- Closes the open side of a drone's body, between two plates 26 mm apart, over a length of 64 mm.
- Datum: the middle of the cover's outer face, at the lower plate.
- Two M3 screws come up through the lower plate, 6.5 mm inboard and 25 mm either side of the middle. Their lock nuts sit inside.
- On one side a slide switch is fitted from within at mid-height: body 11 × 6 mm, lever 3 × 3 mm, which slides 1.5 mm either way from the middle, two M2 screws 15 mm apart. On the other side the same opening lets air to a speed controller.
- Cable ties round a power module reach to 10 mm inboard of the outer face, within 12 mm of the middle.
- No load beyond handling; dry outdoor use.
- Quantity: 1,000 a year.

One shape serves both sides, because everything is symmetrical about the middle. It is a shallow tray: a 2 mm outer wall, two end walls and a 1.4 mm foot, 11 mm deep, that takes the screws. At 1,000 a year and with no load, a printed ABS part is enough. It prints standing on its foot.

The height is 25.6 mm, so it slips between the plates with 0.4 mm to spare. An 8 × 5 mm window passes the switch lever with its travel, between two 2.4 mm screw holes. The foot is cut back 3 mm over the middle 32 mm, to 8 mm from the outer face, which clears the cable ties.

CAD program (build123d, mm):

```python
"""Side cover."""

from build123d import *

SIDES = (-1, 1)
M2_CLEAR = 2.4
M3_CLEAR = 3.4
PLATE_GAP = 26
COVER_X = 54
COVER_L = 64
COVER_WALL = 2
COVER_FLOOR = 1.4
COVER_FOOT = 11
COVER_SCREW_X, COVER_SCREW_PITCH, COVER_RELIEF, SWITCH_PITCH = 47.5, 50, 3, 15


def holes(spots, diameter):
    """Round holes of one size, as a sketch."""
    with BuildSketch() as rounds:
        with Locations(*spots):
            Circle(diameter / 2)
    return rounds.sketch


height = PLATE_GAP - 0.4
with BuildPart() as cover:
    with BuildSketch():
        Rectangle(COVER_FOOT, COVER_L, align=(Align.MAX, Align.CENTER))
    extrude(amount=height)
    with BuildSketch(Plane.XY.offset(COVER_FLOOR)):
        with Locations((-COVER_WALL, 0)):
            Rectangle(COVER_FOOT, COVER_L - 2 * COVER_WALL, align=(Align.MAX, Align.CENTER))
    extrude(amount=height, mode=Mode.SUBTRACT)
    with Locations((-COVER_FOOT, 0)):
        Box(2 * COVER_RELIEF, COVER_L / 2, 4 * COVER_FLOOR, mode=Mode.SUBTRACT)  # clears the power module's ties
    with Locations(*[(COVER_SCREW_X - COVER_X, s * COVER_SCREW_PITCH / 2) for s in SIDES]):
        Cylinder(M3_CLEAR / 2, 2 * COVER_WALL, mode=Mode.SUBTRACT)
    with BuildSketch(Plane.YZ):
        with Locations((0, PLATE_GAP / 2)):
            Rectangle(8, 5)  # passes the switch's lever on one side, lets air to the speed controller on the other
        add(holes([(s * SWITCH_PITCH / 2, PLATE_GAP / 2) for s in SIDES], M2_CLEAR))
    extrude(amount=-COVER_WALL, mode=Mode.SUBTRACT)

result = cover.part
```
